The electrics of a benchtop gel imager are built up on one removable panel that closes the back of its base. Positions are from the centre line, as seen from the front, and from the base's underside.

- The opening is 353.6 mm wide, from the floor at 1.2 mm to the deck at 85.8 mm. The floor's corners have 1.5 mm inside radius.
- Vertical M4 screws come through floor and deck 11 mm ahead of the rear edge, 100 mm either side.
- Mains inlet, body 28 x 48 mm: 146 mm right, 51.5 mm up. It takes pushes up to 30 N.
- The rest is centred 43.5 mm up. Power supply, 78 mm wide: 72 mm right, two M3 threads 55 mm apart. Control board, 104 mm wide: 63 mm left, holes 95 x 55 mm apart. Fan, 50 mm square: 147 mm left, holes 40 mm apart; it blows out.
- Air also enters here. No finger may reach fan or mains.
- Two earth points are needed near the inlet.
- 5 to 40 °C; hands touch the edges; 300 a year.

With inlet, supply, board and fan on one panel, the wiring between them can be done on the bench and the base closed afterwards. The panel is 1.21 mm DC01 steel, laser-cut and bent, then powder coated; 300 a year would not repay a stamping tool.

Flanges 22 mm deep at top and bottom carry clinch nuts for the four M4 screws. The nuts sit at mid-flange, clear of the bends. The panel is 350.6 mm wide, which leaves 1.5 mm at each end, so that the lower flange lies flat on the floor between the base's corner radii. It stands 0.8 mm short of the deck, as play for the coating and for sliding it in.

The air intake goes into the 44 mm between board and supply, as five slots of 36 x 4 mm. Five more serve the fan. At 4 mm high they stop a finger.

The inlet snaps into a rectangular hole, whose edges stay sharp for its barbs. Board standoffs and earth studs are clinched, so they need no loose nuts behind. The outer cut edges are broken 0.3 mm.

The model, in CadQuery:

```python
"""Rear panel. z starts at the bench, 10 mm below the base's underside; x points to the front, and y to the right as seen from there."""

import cadquery as cq

T = 1.21
BEND = 1.5
EDGE_BREAK = 0.3  # brushed on the panels whose cut edges a hand meets
M3_CLEAR = 3.4
M3_CLINCH = 4.2
M4_CLINCH = 5.4
VENT = (36, 4)
SIDES = (-1, 1)
REAR = -152
HALF = 178  # width
FLOOR = 10
DECK = 97
PANEL_PLAY = 0.8
FOOT = 22
PANEL = cq.Plane((REAR, 0, (FLOOR + DECK) / 2), (0, 1, 0), (1, 0, 0))
INLET_AT = (146, 8)
INLET_HOLE = (28, 48)
SUPPLY_Y = 72
INTAKE_Y = 11
FAN_Y = -147
FAN_PITCH = 40
BOARD_Y = -63
BOARD_PITCH = (95, 55)


def grid(x, wide, high):
    return [(x + i * wide / 2, j * high / 2) for i in SIDES for j in SIDES]


FLANGE_SCREWS = [(REAR + 11, s * 100) for s in SIDES]
BOARD_POSTS = grid(BOARD_Y, *BOARD_PITCH)
FAN_SCREWS = grid(FAN_Y, FAN_PITCH, FAN_PITCH)
SUPPLY_SCREWS = [(SUPPLY_Y + s * 27.5, 0) for s in SIDES]
EARTH_STUDS = [(121, -12), (121, 18)]


def holes(places, d):
    return cq.Workplane(PANEL).pushPoints(places).circle(d / 2).extrude(T)


def is_cut_edge(edge):
    """Both rims of the panel's cut faces, without the edges across the sheet and the lines where its bends begin."""
    across = edge.Length() < 1.5 * T
    bend_line = edge.Length() > HALF and edge.Center().x < REAR + FOOT - T
    return not across and not bend_line


brushed = True

top = DECK - T - PANEL_PLAY
bottom = FLOOR + T
front = REAR + FOOT
outside = BEND + T

panel = (
    cq.Workplane("XZ")
    .moveTo(front, top)
    .lineTo(REAR + outside, top)
    .tangentArcPoint((REAR, top - outside), relative=False)
    .lineTo(REAR, bottom + outside)
    .tangentArcPoint((REAR + outside, bottom), relative=False)
    .lineTo(front, bottom)
    .lineTo(front, bottom + T)
    .lineTo(REAR + outside, bottom + T)
    .tangentArcPoint((REAR + T, bottom + outside), relative=False)
    .lineTo(REAR + T, top - outside)
    .tangentArcPoint((REAR + outside, top - T), relative=False)
    .lineTo(front, top - T)
    .close()
    .extrude(HALF - T - BEND, both=True)
)

vents = (
    cq.Workplane(PANEL)
    .pushPoints([(y, i * 6.5) for y in (INTAKE_Y, FAN_Y) for i in range(-2, 3)])
    .slot2D(*VENT)
    .extrude(T)
)
panel = panel.cut(vents)

# round and square holes stay sharp for what is clinched or snapped into them
if brushed:
    panel = panel.edges().filter(is_cut_edge).chamfer(EDGE_BREAK)

inlet = cq.Workplane(PANEL).center(*INLET_AT).rect(*INLET_HOLE).extrude(T)
flange_holes = (
    cq.Workplane("XY", origin=(0, 0, FLOOR))
    .pushPoints(FLANGE_SCREWS)
    .circle(M4_CLINCH / 2)
    .extrude(DECK - FLOOR)
)
panel = (
    panel.cut(inlet)
    .cut(flange_holes)
    .cut(holes(BOARD_POSTS, M3_CLINCH))
    .cut(holes(EARTH_STUDS, 4))
    .cut(holes(SUPPLY_SCREWS + FAN_SCREWS, M3_CLEAR))
)

result = panel
```
